This part hangs a tilting camera under a drone's nose and holds its servo. Datum: the tilt axis at the middle of the aircraft, x right, y aft, z up.

- Camera head: 3 g, 18.8 mm wide over its collars. On the left is a 4 mm trunnion to x = -11.2. On the right is a stub 2.4 mm thick in y, onto which a gear with a 5 mm hub is pushed later, from outside.
- Gears: in the plane x = 10.7 to 12.1. The idler has a 3.1 mm bore at y 8.8, z 0.5.
- Servo: output at y 18.1, z 2.8; case x -5 to 9.4, 8.2 mm in y, z -1.3 to 14.7; ear screw at z 16.2. It stalls at 20 mN m, on a gear of 5.2 mm pitch radius.
- Hull: floor underside at z 8.7, with bosses for 1.7 mm screws at x ±4.6, y 27.
- Side covers: a 1.4 mm screw each at y 26.3, z 6.5. Stay within 12.6 mm of the middle. A rib in the left cover keeps the trunnion down.
- Leads: the camera's, four 0.4 mm wires, leaves through the left trunnion, runs aft under the left cover and comes in at y 15.6, z 2.8. The link lead, five 0.6 mm wires, comes down left of the servo at x -7.3, y 19, and runs aft. The battery's two 1.8 mm leads come down at x ±1, y 29.

Camera and servo must go in by hand. 100,000 a year.

The head turns in this part, so I want a material that is also a bearing: nylon, with greased bores and no bushes. Two side plates, 1.1 mm thick at the tilt axis and drafted to 0.9 mm at the top of the right one's tower, stand outside the collars, joined by a back plate and the servo's pocket.

The head drops in from above. On the left the trunnion enters an open slot of 4.2 mm. On the right the flat stub passes a 2.6 mm slot into a 5.1 mm bore; the gear's 5 mm hub then fills the bore and cannot leave by the slot.

The idler turns on a 3 mm pin moulded on the right plate. At stall each mesh pushes 20/5.2 = 3.8 N, so the pin takes up to 7.7 N at 0.8 mm from the plate, only about 2.4 MPa in its hollow section. The servo's lower ear drops through the pocket's floor, and one screw holds the upper ear. A flange at the back is screwed up under the hull's floor. Two slides in the mould form the plates' holes and pins.

CAD program (FreeCAD, mm):

```python
"""Camera bracket. It carries the head, the servo and both cheeks, which are the side covers. The tilt axis lies at y = -46.5, z = 13.8 here."""

import math
import FreeCAD as App
import Part
from FreeCAD import Vector


def polar(radius, angle, about=(0, 0)):
    return about[0] + radius * math.cos(math.radians(angle)), about[1] + radius * math.sin(math.radians(angle))


WALL = 1.0
DRAFT = 0.8
GAP = 0.1
SIDES = (1, -1)
SHELL_CLEAR = 1.9
SMALL_PILOT = 1.1
BELLY_Z = 8.4
CHIN_Y = -34
FLOOR_Z = 23.5
PIVOT = (-46.5, 13.8)
TRUNNION_D = 4
PLAY = 0.2
KEY_FLATS = 2.4
JOURNAL_D = 5
CHEEK_X0 = 9.7
CHEEK_X1 = 13.2
DISC_R = 6.25
THIN = 0.9
PLATE_X = CHEEK_X0 + THIN
ARM_OUTLINE = ((-46.5, 8.1), (-37, 8.35), (-31, 10), (-31, 20.5), (-46.5, 19.6))
GEAR_MODULE = 0.4
PIVOT_TEETH, IDLER_TEETH, SERVO_TEETH, IDLER_RISE, SERVO_RISE, IDLER_PIN = 22, 22, 26, 3, 14, 3
IDLER = polar(GEAR_MODULE * (PIVOT_TEETH + IDLER_TEETH) / 2, IDLER_RISE, PIVOT)
SERVO = polar(GEAR_MODULE * (IDLER_TEETH + SERVO_TEETH) / 2, SERVO_RISE, IDLER)
IDLER_PIN_X = 12.5
PEG_D = 1.2
LEAD_PEGS = ((-39.6, 15.2), (-36.2, 13))
GEAR_CASE_R, CHEEK_SCREW, EAR_R = 6.75, (-20.2, 20.3), 2.1
BRACKET_SCREWS, BRACKET_Y1, FLANGE_T = [(s * 4.6, -19.5) for s in SIDES], -17, 1.1
SERVO_X0 = -5
SERVO_W = 8.2
SERVO_L = 16
SERVO_EAR_X = 7
SERVO_EAR_W = 4.4
SERVO_HOLE = 1.5
SERVO_NOSE_D = 5
SERVO_SCREW_Z = SERVO[1] - SERVO_W / 2 + SERVO_L + SERVO_HOLE
SERVO_FLOOR_Z, POCKET_Y1, LEAD_GAP_X = SERVO[1] - SERVO_W / 2, SERVO[0] + SERVO_W / 2 + 0.25, SERVO_X0 + 0.5
POWER_LEAD_D = 1.8
POWER_LEAD_Y = -17.5
POWER_SLOT_HALF = 2.6


def run(height, angle=DRAFT):
    return abs(height) * math.tan(math.radians(angle))


def post(x, y, root, tip, d):
    """A drafted round post along z, d across at its tip."""
    return Part.makeCone(d / 2 + run(tip - root), d / 2, abs(tip - root), Vector(x, y, root), Vector(0, 0, math.copysign(1, tip - root)))


def polygon(points):
    """A closed wire through the points."""
    corners = [Vector(*p) for p in points]
    return Part.makePolygon(corners + corners[:1])


def rib(xs, ys, root, tip, draft=DRAFT):
    """A drafted block along z that spans xs and ys at its root."""
    (x0, x1), (y0, y1), lean = sorted(xs), sorted(ys), run(tip - root, draft)
    outlines = [polygon([(x0 + e, y0 + e, z), (x1 - e, y0 + e, z), (x1 - e, y1 - e, z), (x0 + e, y1 - e, z)]) for z, e in ((root, 0), (tip, lean))]
    return Part.makeLoft(outlines, True, True)


def block(xs, ys, zs):
    (x0, x1), (y0, y1), (z0, z1) = sorted(xs), sorted(ys), sorted(zs)
    return Part.makeBox(x1 - x0, y1 - y0, z1 - z0, Vector(x0, y0, z0))


def across(outline, x0, x1):
    """A side outline of (y, z) corners, drawn out along x."""
    return Part.Face(polygon([(x0, y, z) for y, z in outline])).extrude(Vector(x1 - x0, 0, 0))


def pin(at, x0, x1, d):
    """A cylinder along x through the point (y, z)."""
    return Part.makeCylinder(d / 2, abs(x1 - x0), Vector(min(x0, x1), *at), Vector(1, 0, 0))


def both(half):
    return -half, half


def crossing(start, end, centre, radius, way):
    """The point where the line from start to end enters (way -1) or leaves (way 1) a circle."""
    along = (end - start).normalize()
    foot = start + along * (centre - start).dot(along)
    return foot + along * (way * math.sqrt(radius ** 2 - (centre - foot).Length ** 2))


def cheek_outline(inset=0.0):
    """The gear case from the side: the round cheek, its arm, and the case of the servo's gear."""
    arm = [Vector(0, y, z) for y, z in ARM_OUTLINE]
    pivot, servo = Vector(0, *PIVOT), Vector(0, *SERVO)
    pivot_low = crossing(arm[0], arm[1], pivot, DISC_R, 1)
    servo_low = crossing(arm[2], arm[3], servo, GEAR_CASE_R, -1)
    servo_high = crossing(arm[3], arm[4], servo, GEAR_CASE_R, 1)
    pivot_high = crossing(arm[3], arm[4], pivot, DISC_R, -1)
    edges = Part.makePolygon([pivot_low, arm[1], arm[2], servo_low]).Edges
    edges.append(Part.Arc(servo_low, servo + Vector(0, GEAR_CASE_R, 0), servo_high).toShape())
    edges.append(Part.LineSegment(servo_high, pivot_high).toShape())
    edges.append(Part.Arc(pivot_high, pivot - Vector(0, DISC_R, 0), pivot_low).toShape())
    outline = Part.Face(Part.Wire(edges))
    if inset:
        outline = outline.makeOffset2D(-inset)
    return outline


def ear_outline():
    y1, z = CHEEK_SCREW
    y0 = y1 - 4
    return Part.Face(Part.Wire([
        Part.LineSegment(Vector(0, y0, z - EAR_R), Vector(0, y1, z - EAR_R)).toShape(),
        Part.Arc(Vector(0, y1, z - EAR_R), Vector(0, y1 + EAR_R, z), Vector(0, y1, z + EAR_R)).toShape(),
        Part.LineSegment(Vector(0, y1, z + EAR_R), Vector(0, y0, z + EAR_R)).toShape(),
        Part.Arc(Vector(0, y0, z + EAR_R), Vector(0, y0 - EAR_R, z), Vector(0, y0, z - EAR_R)).toShape(),
    ]))


def sideways(face, x0, x1):
    return face.translated(Vector(x0, 0, 0)).extrude(Vector(x1 - x0, 0, 0))


def between_plates(grow=0.0):
    """The room between the bracket's side plates, which opens upward ahead of the pocket's back wall and downward behind it."""
    rooms = []
    for y0, y1, half, at_z, way in ((-70, POCKET_Y1 + 0.5, CHEEK_X0 - 0.02, SERVO_SCREW_Z + 2, 1), (POCKET_Y1 + 0.5, 10, CHEEK_X0 - 0.15, FLOOR_Z - WALL, -1)):
        corners = [(s * (half + grow + way * (z - at_z) * run(1, 0.6)), y0, z) for s, z in ((-1, -10), (1, -10), (1, 50), (-1, 50))]
        rooms.append(Part.Face(polygon(corners)).extrude(Vector(0, y1 - y0, 0)))
    return rooms[0].fuse(rooms[1])


def boss_groove(grow=0.0):
    """The mark of the steel that reaches up the right plate to the servo's boss."""
    under_boss = SERVO_SCREW_Z - 1.4
    return rib((SERVO_EAR_X + 0.4, CHEEK_X0 - 0.04 + run(under_boss) + grow), (SERVO[0] - 1.95 - grow, SERVO[0] + 1.95 + grow), 0, under_boss + grow)


top = FLOOR_Z - WALL

# Side plates, the right one with a tower
bracket = sideways(cheek_outline(THIN + GAP), *both(PLATE_X)).fuse(sideways(ear_outline(), *both(PLATE_X)))
bracket = bracket.fuse(across([(SERVO[0] - 2.8, SERVO[1]), (SERVO[0] + 2.8, SERVO[1]), (SERVO[0] + 2.8, top + 1), (SERVO[0] + 1.6, SERVO_SCREW_Z + 1.4),
                               (SERVO[0] - 1.6, SERVO_SCREW_Z + 1.4), (SERVO[0] - 2.8, top + 1)], 0, PLATE_X)).removeSplitter()
bracket = bracket.cut(between_plates())
# The left trunnion drops into a slot. On the right the key drops through a narrower one into a bore, where the pivot gear's hub then locks it in
for x, slot, bore in ((-20, TRUNNION_D + PLAY, TRUNNION_D + PLAY), (20, KEY_FLATS + PLAY, JOURNAL_D + GAP)):
    bracket = bracket.cut(block((0, x), (PIVOT[0] - slot / 2, PIVOT[0] + slot / 2), (PIVOT[1], 40)))
    bracket = bracket.cut(pin(PIVOT, 0, x, bore))
# The idler's pin, and two pegs that hold the camera's lead while the left cheek goes on
bracket = bracket.fuse([pin(IDLER, PLATE_X - 0.3, IDLER_PIN_X, IDLER_PIN), *[pin(at, 0.3 - PLATE_X, THIN + GAP - CHEEK_X1, PEG_D) for at in LEAD_PEGS]])
bracket = bracket.cut(pin(IDLER, PLATE_X, 20, IDLER_PIN - 2 * THIN))
# Back plate, servo pocket and the flange that is screwed under the hull's floor
width = both(CHEEK_X0 - 0.03)
pocket = across([(CHIN_Y - 0.1, BELLY_Z + 0.6), (CHIN_Y + 1.1, BELLY_Z + 0.6), (CHIN_Y + 0.95, 20.3), (CHIN_Y + 0.05, 20.3)], *width)
pocket = pocket.fuse(block(width, (CHIN_Y + 0.5, POCKET_Y1 + 0.5), (SERVO_FLOOR_Z - WALL, SERVO_FLOOR_Z)))
pocket = pocket.fuse(across([(POCKET_Y1 - 0.15, SERVO_FLOOR_Z - WALL), (POCKET_Y1 + 0.9, SERVO_FLOOR_Z - WALL), (POCKET_Y1 + 1.05, top - FLANGE_T),
                             (BRACKET_Y1, top - FLANGE_T), (BRACKET_Y1, top), (POCKET_Y1, top)], *width)).removeSplitter()
# The servo's lower ear drops through the floor, the link lead passes on the left, and the battery's leads at the back
pocket = pocket.cut(block(both(POWER_SLOT_HALF - 0.2), (POWER_LEAD_Y - POWER_LEAD_D / 2 - 0.2, 0), (top - 2, top + 1)))
pocket = pocket.cut(block((SERVO_EAR_X - 4.5, 20), (SERVO[0] - SERVO_EAR_W / 2 - GAP, SERVO[0] + SERVO_EAR_W / 2 + GAP), (5, SERVO[1])))
pocket = pocket.cut(block((-20, LEAD_GAP_X), (SERVO[0] - 2, POCKET_Y1 + 2), (5, SERVO[1] - 1.5)))
bracket = bracket.fuse(pocket).removeSplitter()
bracket = bracket.cut([post(x, y, top - 2, top + 1, SHELL_CLEAR) for x, y in BRACKET_SCREWS])
for s in SIDES:
    bracket = bracket.fuse(block((s * 6.4, s * CHEEK_X0), (CHEEK_SCREW[0] - 1.5, CHEEK_SCREW[0] + 1.5), (CHEEK_SCREW[1] - 1.5, top - 0.5)))
    bracket = bracket.cut(pin(CHEEK_SCREW, s * 7, s * 20, SMALL_PILOT))
# Boss for the servo's upper ear
bracket = bracket.fuse(block((SERVO_EAR_X + 1, PLATE_X + 1.2), (SERVO[0] - 1.5, SERVO[0] + 1.5), (SERVO_SCREW_Z - 1.4, SERVO_SCREW_Z + 1.4))).removeSplitter()
bracket = bracket.cut([pin((SERVO[0], SERVO_SCREW_Z), 0, 20, SMALL_PILOT), pin(SERVO, 0, 20, SERVO_NOSE_D + GAP), boss_groove()])
# Way for the camera's lead, in from the left cheek
bracket = bracket.cut(block((-20, -5), (SERVO[0] - 4, SERVO[0] + 1), (SERVO[1] - 2, 40)))

result = bracket.removeSplitter()
Part.show(result)
```
